- In a 1200 A, 600 V switchboard, this part holds three upright copper bars apart during a fault and insulates them from two earthed rails.
- Datum: the front face of the rail flanges, midway between the rails.
- Rails: M6 threads at ±218 mm; their webs stand 489 mm apart.
- Bars: 63.5 x 12.7 mm, centred at −95.25, 0 and 95.25 mm, with their backs 25 mm in front of the datum. An M6 screw comes through the middle of each from the front and reaches 15.8 mm past its back.
- Load: a 65 kA fault peaks at 143 kA, and neighbouring bars then repel each other with 43 kN/m. With supports up to 353 mm apart, each bar pushes sideways with 15 kN.
- Wanted between bare bars: 50.8 mm over surfaces.
- Bars may run 65 K above a 40 °C room.
- 20,000 a year.

The 15 kN acts between neighbouring bars, so a single piece across all three can cancel it and spare the rails. I press it from polyester sheet moulding compound (SMC) with 50% glass, which insulates and stands the bars' 105 °C.

Ribs 31 mm wide and 25 mm high stand beside every bar, with 0.3 mm of play at their roots, and take the push. The body is 60 x 25 mm, cored from the back to three lengthwise webs and a face, all 8.5 mm thick. At a screw hole, its weakest section, pull and bending add up to 15,000/955 + 15,000 × 17.3/4,900 = 69 MPa. Bulk moulding compound (BMC) breaks at about 40 MPa in pure pull and 100 MPa in pure bending, so its shares would be 16/40 + 53/100 = 0.93 cold, and about 1.2 at 105 °C, where some quarter of its strength is gone: it could crack in the fault. The SMC bears about 160 and 310 MPa cold. Even with only half of that left when hot, the shares are 16/80 + 53/155 = 0.54.

The bar screws run in moulded M6 threads that end 8.5 mm short of the back, so no live metal comes through. Bosses of 16 mm surround all five screws.

The surface path over a rib is 55 mm. Along the narrow ledge at the rib's end it is only about 32 mm, which misses the target by 19 mm between bare bars. So I ask the bars' designer to epoxy coat the middle bar from 20 mm above each support to 20 mm below it, bar ends included and joint faces aside, which makes the path 32 + 20 = 52 mm. Threads that only the outer bars use must be left out of that stretch, as a bare one behind the bar would cut the path to 45 mm. The coat may be 0.2 mm thick at most, to fit the 0.3 mm of play.

CAD program (FreeCAD, mm):

```python
"""Bus support, pressed from SMC with 50% glass. The ribs beside the bars take the force of a fault.
They lengthen the creepage path over their tops; round their ends, the middle bar's epoxy coat does."""

import FreeCAD as App
import Part
from FreeCAD import Vector
import math

DRAFT = 0.5
CLEAR = {3: 3.4, 4: 4.5, 5: 5.5, 6: 6.6, 8: 9, 10: 11, 12: 13.5}  # clearance holes
SIDES = (-1, 1)
STUD_X = 218
BAR_W = 63.5
BAR_PITCH = 95.25
BAR_SCREW = (6, 30)
BAR_THREAD = (1.5, 16.5)
SUPPORT_HALF, SUPPORT_W, SUPPORT_H, SUPPORT_RIB, SUPPORT_WALL = 232, 60, 25, 25, 8.5
PHASES = {"A": -1, "B": 0, "C": 1}  # each bar's place, in pitches from the middle


def outline(x0, x1, y0, y1, z, radius):
    """A rectangle whose corners are rounded."""
    centres = [(x1 - radius, y1 - radius), (x0 + radius, y1 - radius), (x0 + radius, y0 + radius), (x1 - radius, y0 + radius)]
    arcs = [Part.makeCircle(radius, Vector(x, y, z), Vector(0, 0, 1), 90 * i, 90 * (i + 1)) for i, (x, y) in enumerate(centres)]
    edges = []
    for i, arc in enumerate(arcs):
        last = arcs[i - 1]
        edges += [Part.makeLine(last.valueAt(last.LastParameter), arc.valueAt(arc.FirstParameter)), arc]
    return Part.Wire(edges)


def drafted(x0, x1, width, z0, z1, radius, ys=(0,)):
    """Moulded blocks or pockets about each of ys, which narrow from z0 to z1."""
    d = abs(z1 - z0) * math.tan(math.radians(DRAFT))
    shapes = []
    for y in ys:
        y0, y1 = y - width / 2, y + width / 2
        wide = outline(x0, x1, y0, y1, z0, radius)
        narrow = outline(x0 + d, x1 - d, y0 + d, y1 - d, z1, radius - d)
        shapes.append(Part.makeLoft([wide, narrow], True, True))
    return shapes


def posts(points, diameter, z0, z1):
    """Moulded round posts or wells, of this diameter at their narrow end z1."""
    height = abs(z1 - z0)
    wide = diameter / 2 + height * math.tan(math.radians(DRAFT))
    return [Part.makeCone(wide, diameter / 2, height, Vector(x, y, z0), Vector(0, 0, z1 - z0)) for x, y in points]


def holes(points, diameter, z0, z1):
    return [Part.makeCylinder(diameter / 2, z1 - z0, Vector(x, y, z0)) for x, y in points]


# The play of 0.3 on each side of a bar leaves room for the middle one's coat, 0.2 thick at most
rib, core = BAR_PITCH - BAR_W - 0.6, (SUPPORT_W - 3 * SUPPORT_WALL) / 2
cores = [s * (core + SUPPORT_WALL) / 2 for s in SIDES]
screws = [(n * BAR_PITCH, 0) for n in PHASES.values()]

support = drafted(-SUPPORT_HALF, SUPPORT_HALF, SUPPORT_W, 0, SUPPORT_H, 4)[0]
for x in (n * BAR_PITCH for n in (-1.5, -0.5, 0.5, 1.5)):
    support = support.fuse(drafted(x - rib / 2, x + rib / 2, SUPPORT_W - 2, SUPPORT_H, SUPPORT_H + SUPPORT_RIB, 3))
    support = support.cut(drafted(x - rib / 2 + SUPPORT_WALL, x + rib / 2 - SUPPORT_WALL, core - 2, 0, SUPPORT_H + SUPPORT_RIB - SUPPORT_WALL, 2, cores))
support = support.cut(drafted(SUPPORT_WALL - SUPPORT_HALF, SUPPORT_HALF - SUPPORT_WALL, core, 0, SUPPORT_H - SUPPORT_WALL, 2, cores))
support = support.fuse(posts([(x, 0) for x in (-STUD_X, -BAR_PITCH, 0, BAR_PITCH, STUD_X)], 16, SUPPORT_H - 1, 0)).removeSplitter()
support = support.cut(posts([(s * STUD_X, 0) for s in SIDES], CLEAR[6], SUPPORT_H, 0))
support = support.cut(holes(screws, BAR_SCREW[0], SUPPORT_H - BAR_THREAD[1], SUPPORT_H))
support = support.cut(posts(screws, CLEAR[BAR_SCREW[0]], SUPPORT_H, SUPPORT_H - BAR_THREAD[0]))

result = support.removeSplitter()
Part.show(result)
```
